Between a motor's flat, milled deck and the connector plate screwed to it, dust and splashes must be kept out. The plate is 35 mm long and has a recess 1 mm deep and 56 mm wide in its underside, open at both long edges; metal feet beside the recess fix that height. Two lead bushes, 15.8 mm across, pass through the joint on the plate's centre line, 16 mm either side of its middle. The joint may be opened for service. One is needed in each motor, 5,000 a year.

The feet fix the gap at 1 mm, so the seal must be soft enough to close without lifting the plate. A closed-cell silicone foam sheet 1.5 mm thick is squeezed by a third, enough to follow two milled faces.

It is cut flat on a steel-rule die, 36 x 55.4 mm. Across the recess it has 0.3 mm of room at each end, so it cannot get trapped under the feet. Along the open edges it stands out 0.5 mm a side, and a small shift still leaves the whole joint covered.

Two 16 mm holes clear the bushes. They leave 10 mm of foam out to the long edges.

The part in FreeCAD (millimetres):

```python
"""Plate gasket."""

import FreeCAD as App
import Part
from FreeCAD import Vector

GASKET_T = 1.5
PLATE_L = 35
PLATE_R = 0.8
PLATE_HOLE = 16
CONNECTOR_PITCH = 32
PLATE_RECESS_W = 56  # for its gasket, between the feet that the screws clamp
CONNECTORS = [(0, -CONNECTOR_PITCH / 2), (0, CONNECTOR_PITCH / 2)]

length = PLATE_L + 1
width = PLATE_RECESS_W - 0.6

gasket = Part.makeBox(length, width, GASKET_T, Vector(-length / 2, -width / 2, 0))
corners = [e for e in gasket.Edges if abs(e.CenterOfMass.z - GASKET_T / 2) < 1e-6]
gasket = gasket.makeFillet(PLATE_R, corners)
for x, y in CONNECTORS:
    gasket = gasket.cut(Part.makeCylinder(PLATE_HOLE / 2, GASKET_T + 2, Vector(x, y, -1)))

result = gasket
Part.show(result)
```
